- Removable front of a sealed connector box on a robot's base. It carries the air fittings and gives access to a circuit board behind.
- Datum: centre of the box's opening, 212 (up) x 316 mm (across); positions as (up, across), across counted to the left as seen from outside.
- Frame: twelve M5 threads, at up ±120 with across 0, ±86 and ±172, and at up 0 with across ±172. A 2 mm rubber gasket lies between, to be pressed to 1.6 mm.
- Flat face available: 272 x 380 mm.
- Air service unit, 1.7 kg: two M5 screws at (103, -155) and (103, 35).
- Valve manifold, 0.9 kg: M5 at (16, 124) and (124, 124).
- Regulator, 0.4 kg: M5 at (-105, -40) and (-39, -40).
- Hose elbow: M14 body through the panel at (-85, -140), with a lock nut.
- IP65, dust, spatter. 1,500 a year.

This is a flat lid that must stay flat on its gasket and hold some 3 kg of air gear. Mild steel sheet, 5 mm thick, does both. It also gives each M5 screw 4 mm of thread, so these screws need no nuts inside.

The sheet measures 268 x 376 mm with 8 mm corners and stays 2 mm inside the frame's flat face. It overlaps the opening by 28 to 30 mm, room for the gasket and the screws.

Twelve 5.5 mm holes match the frame, never more than 120 mm apart, so the rubber is pressed evenly. Six M5 threads take the air units. The manifold's outer thread falls outside the opening, over the gasket, which covers it. The other five open into the box, so their screws are set in liquid sealant. So are the frame's twelve screws, each time the panel is put on, as their threads run through the box's wall. The elbow passes a 14.5 mm hole, with sealant under its hexagon too.

Outline and plain holes are laser-cut in one go, and the threads are drilled and tapped in a jig. Zinc plating protects the threads too, where paint would clog them.

CAD program (OpenSCAD, mm):

```openscad
// Connector panel. x points up, y across and z out of the box; the gasket's side is z = 0, and the centre of the opening is at x = 146, y = 0.

$fn = 96;

CLEAR = 5.5;
THREAD = 5;
PANEL_T = 5;
PANEL_SIZE = [268, 376];
PANEL_CORNERS = 8;
PANEL_MIDDLE = 146;

PANEL_SCREWS = [for (x = [-120, 0, 120], y = [-172 : (x == 0 ? 344 : 86) : 172]) [PANEL_MIDDLE + x, y]];
AIR_UNIT_AT = [202, -60];
MANIFOLD_AT = [216, 124];
REGULATOR_AT = [74, -40];
REGULATOR_PORTS = [13, -13];
BULKHEAD_AT = [REGULATOR_AT[0] + REGULATOR_PORTS[1], -140];
BULKHEAD_D = 14;

// air unit threads
AIR_UNIT_THREADS = [for (y = [-95, 95]) AIR_UNIT_AT + [25 + 22, y]];
// manifold threads
MANIFOLD_THREADS = [for (x = [-54, 54]) MANIFOLD_AT + [x, 0]];
// regulator threads
REGULATOR_THREADS = [for (x = [-33, 33]) REGULATOR_AT + [x, 0]];

module holes(d, spots) {
    for (spot = spots)
        translate(spot) circle(d = d);
}

module panel_outline() {
    difference() {
        translate([PANEL_MIDDLE, 0])
            offset(r = PANEL_CORNERS)
                square(PANEL_SIZE - 2 * [PANEL_CORNERS, PANEL_CORNERS], center = true);
        holes(CLEAR, PANEL_SCREWS);
    }
}

module panel() {
    linear_extrude(PANEL_T)
        difference() {
            panel_outline();
            holes(BULKHEAD_D + 0.5, [BULKHEAD_AT]);
            holes(THREAD, concat(AIR_UNIT_THREADS, MANIFOLD_THREADS, REGULATOR_THREADS));
        }
}

panel();
```
